Three small servo motors drive a robot's wrist by belts. Your plate holds them on the open rim of the belt housing. Origin: the roll axis.

The rim follows a band round circles of radius 30 at (±62, −43), (62, 58) and (−62, 22), and of radius 45 at (0, 74.8). It has M5 threads at (±82, 8), (50, 86) and (6, −62). M6 screws of the cover above pass through at (±91, −66), (52, 107) and (−66, 78).

Motors stand at (51, 45.4), (−51, −29.5) and (51, −29.5): 60 mm square, pilot Ø50 × 2.5, four M4 × 14 screws on Ø70 through Ø6 holes in a 6 mm flange and 1.6 mm washer. Each shifts 1 mm either way to tighten its belt. Belt pull reaches 265 N.

At the origin a Ø19.5 pulley hub rises 5 mm above the rim. Add an M6 thread for a cable post and an M4 earth. 1,000 a year.

This is a flat piece with many holes, so it is laser-cut from sheet, then drilled and tapped. The M4 screws set the thickness: 14 mm less flange and washer leaves 6.4 mm of thread. Plate of 7.94 mm takes all of it. I choose 6061-T6 because the plate rides on the moving arm.

The outline follows the housing's rim, with an ear at each of the four cover screws. Those holes are plain Ø6.6, so one screw clamps cover and plate to the housing. Four Ø5.5 holes fix the plate by itself, and the motors can be set before the cover goes on.

Each pilot hole is Ø52, which gives the 1 mm of shift either way. The nearest two motors are 74.8 mm apart, so 22.8 mm of metal stays between their holes. A Ø30 hole at the origin clears the pulley hub. Cable post and earth take the free places at (−14, −52) and (−30, 40).

CAD program (CadQuery, mm):

```python
"""Motor plate."""

from math import acos, atan2, cos, hypot, pi, radians, sin

import cadquery as cq

CLEAR = {3: 3.4, 4: 4.5, 5: 5.5, 6: 6.6, 8: 9, 10: 11, 16: 18}


def polar(r, angle, about=(0, 0)):
    return about[0] + r * cos(radians(angle)), about[1] + r * sin(radians(angle))


def bolt_circle(d, count, first=0, about=(0, 0)):
    return [polar(d / 2, first + 360 * k / count, about) for k in range(count)]


PINION_RISE = 0.8 * (170 + 17) / 2
BELT_CENTRES = 58.9
MOTOR_PLATE = 7.94
BELT_DRIVES = [((0, PINION_RISE), -30), ((0, 0), 210), ((0, 0), -30)]  # axes 4, 5, 6
WRIST_MOTORS = [polar(BELT_CENTRES, angle, about) for about, angle in BELT_DRIVES]
SMALL_PILOT = 50
SMALL_PCD = 70
SMALL_SHIFT = 1  # each way on its screws, to tighten its belt
PLATE_BOLTS = [(-82, 8), (82, 8), (50, 86), (6, -62)]
HOUSE_OUTLINE = [(-62, -43, 30), (62, -43, 30), (62, 58, 30), (0, PINION_RISE, 45), (-62, 22, 30)]
HOUSE_BOLTS = [(-91, -66), (91, -66), (52, 107), (-66, 78)]
COVER_POST = (-14, -52)
PLATE_EARTH = (-30, 40)
MOTOR_TAPS = [spot for motor in WRIST_MOTORS for spot in bolt_circle(SMALL_PCD, 4, 45, motor)]


def hull(circles):
    """The outline of a band round circles (x, y, radius) that are listed anticlockwise."""
    pairs = list(zip(circles, circles[1:] + circles[:1]))
    normals = [atan2(b[1] - a[1], b[0] - a[0]) - acos((a[2] - b[2]) / hypot(b[0] - a[0], b[1] - a[1])) for a, b in pairs]

    def rim(c, t):
        return c[0] + c[2] * cos(t), c[1] + c[2] * sin(t)

    outline = cq.Workplane("XY").moveTo(*rim(circles[0], normals[-1]))
    for (a, b), before, after in zip(pairs, normals[-1:] + normals, normals):
        middle = before + (after - before) % (2 * pi) / 2
        outline = outline.threePointArc(rim(a, middle), rim(a, after)).lineTo(*rim(b, after))
    return outline.close()


plate = hull(HOUSE_OUTLINE).extrude(MOTOR_PLATE)
for x, y in HOUSE_BOLTS:
    plate = plate.union(hull([(x * 0.8, y * 0.8, 10), (x, y, 9)]).extrude(MOTOR_PLATE))

plate = (
    plate.faces(">Z")
    .workplane(origin=(0, 0, MOTOR_PLATE))
    .pushPoints([(0, 0)])
    .hole(2 * 15)
    .pushPoints(WRIST_MOTORS)
    .hole(SMALL_PILOT + 2 * SMALL_SHIFT)
    .pushPoints(HOUSE_BOLTS)
    .hole(CLEAR[6])
    .pushPoints(PLATE_BOLTS)
    .hole(CLEAR[5])
    .pushPoints(MOTOR_TAPS + [PLATE_EARTH])
    .hole(4)
    .pushPoints([COVER_POST])
    .hole(6)
)

result = plate
```
